A drag chain brings cables to a sliding arm. Its lower run must lie on something flat behind the beam that carries the arm. There is one chain at each end of the beam, and the two are arranged as mirror images.

Datum: the end of the chain's fixed bracket, on the chain's centre line, at its underside; x along the lower run.

- Chain: 48 wide; the lower run is 50 to 410 long as the arm travels.
- Bracket: two M4 screws at x −15, y ±14.
- A cable-tie bridge on a pad 32 x 20 is welded on at x −52.
- Beam: a flat steel face parallel to the chain, 33.5 from its centre line, to weld to. The face reaches 39 below the datum.
- Load: chain and cables, a few kilograms.
- 60 a year for 30 machines.

This is a plain plate, 510 long, 67 wide and 5 thick, welded to the beam along one long edge.

It runs from x −70 to 440. That takes in the tie bridge's pad at one end and the longest lower run, 410, at the other.

The chain needs only 48 of width. The plate is 2 × 33.5 = 67 wide so that it is symmetrical about the chain. Either long edge can then go against the beam, and one piece serves both ends.

S235 welds well, and the load is small. The 5 mm thickness gives the two M4 threads seven turns, so no nuts are needed underneath. Laser cut, then tapped.

The part in CadQuery (millimetres):

```python
"""Chain tray. Origin: under the drag chain's fixed end."""

import cadquery as cq

CHORD = (120, 80)
CHORD_FACE = 27
CHORD_SEAT = 1.5
CHORD_AT = CHORD_FACE + CHORD_SEAT - CHORD[0] / 2
CHAIN_BRACKET = 30
CHAIN_SCREWS = 28
CHAIN_U = -125
CHAIN_TRAY = (-70, 440)
CARRIER_T = 5


def middle(span):
    return (span[0] + span[1]) / 2


def length(span):
    return span[1] - span[0]


CHAIN_HOLES = [(-CHAIN_BRACKET / 2, y) for y in (-CHAIN_SCREWS / 2, CHAIN_SCREWS / 2)]

tray = (
    cq.Workplane("XY", origin=(middle(CHAIN_TRAY), 0, -CARRIER_T))
    .rect(length(CHAIN_TRAY), 2 * (CHORD_AT - CHORD[0] / 2 - CHAIN_U))
    .extrude(CARRIER_T)
    .faces(">Z")
    .workplane(origin=(0, 0, 0))
    .pushPoints(CHAIN_HOLES)
    .hole(4)
)

result = tray
```
